A furnace chamber hangs on a lifting carriage by its back wall, which is only 1.5 mm sheet. This part stiffens the wall from inside and takes the mounting screws. Sizes are from the tube's axis and the chamber's underside.

- The wall's inner face is 191.5 mm behind the axis.
- Steel frames close the shell's ends. Their inner faces lie at heights 7 and 418.
- The carriage's plate lies flat on the wall's outside. Its M8 screws are 98 mm to each side, at heights 153 and 273.
- Nuts of cable glands begin 112 mm to the right.
- Cooling air rises up to 170 mm behind the axis.
- Two cable clips with M4 screws sit inside: 45 mm right at height 170, and 70 mm left at height 55.
- The carriage weighs 370 N in all. A tool trapped under the chamber can push up with 1500 N, as far as 205 mm in front of the wall.
- Volume: 30 a year.

The mounting screws need a real thread, and 1.5 mm sheet gives an M8 little more than one turn. A plate 8 mm thick gives a thread as long as the screw's diameter. The trapped tool asks 1500 × 205 / 120 = 2560 N of each row of two screws, or about 1280 N a screw.

The plate runs the full 411 mm between the end frames and is welded to both. A push on the chamber's underside then goes through frame and plate to the carriage, and the thin wall is only clamped between.

At 220 mm wide it surrounds the four screws and stays 2 mm short of the gland nuts. Its inner face is 183.5 mm behind the axis, clear of the rising air.

I have it laser-cut from S235, which welds to the frames without trouble. The top and bottom edges have 3 mm bevels toward the wall. The welds lie in them and are dressed flush, so the plate bears flat on the sheet. Two M4 threads hold the cable clips.

The model, in OpenSCAD:

```openscad
// Doubler. Welded between the rear frames; toward the shell the welds lie in bevels and are dressed flush.
// y = 0 is the wall's inner face, 191.5 behind the tube's axis; z = 0 is the chamber's underside.

$fn = 96;

SIDES = [-1, 1];
GROWTH_NUT = 1268;
MOUNT_X = 110;
MOUNT_PITCH = [196, 120];
CHAMBER_Z = 1055;
CHAMBER_H = 425;
CAP_T = 2;
RING_T = 5;
DOUBLER_T = 8;  // inside the rear shell
WELD_BEVEL = 3;
DOUBLER_CLIPS = [[45, 170], [-70, 55]];
eps = 0.01;

function mount_screws() = [
    for (a = SIDES, b = SIDES)
        [a * MOUNT_PITCH[0] / 2, b * MOUNT_PITCH[1] / 2 + GROWTH_NUT - CHAMBER_Z]
];

// Holes through the plate at [x, z] points, from y = 0 toward the front.
module drill(diameter, points, depth) {
    for (p = points)
        translate([p[0], eps, p[1]])
            rotate([90, 0, 0])
                cylinder(d = diameter, h = depth + 2 * eps);
}

// The plate's section in y and z, with the weld bevels along its top and bottom.
module profile() {
    z0 = CAP_T + RING_T;
    z1 = CHAMBER_H - CAP_T - RING_T;
    polygon([
        [-DOUBLER_T, z0],
        [-WELD_BEVEL, z0],
        [0, z0 + WELD_BEVEL],
        [0, z1 - WELD_BEVEL],
        [-WELD_BEVEL, z1],
        [-DOUBLER_T, z1]
    ]);
}

module plate() {
    difference() {
        translate([-MOUNT_X, 0, 0])
            rotate([90, 0, 90])
                linear_extrude(height = 2 * MOUNT_X)
                    profile();
        drill(8, mount_screws(), DOUBLER_T);
        drill(4, DOUBLER_CLIPS, DOUBLER_T);
    }
}

plate();
```
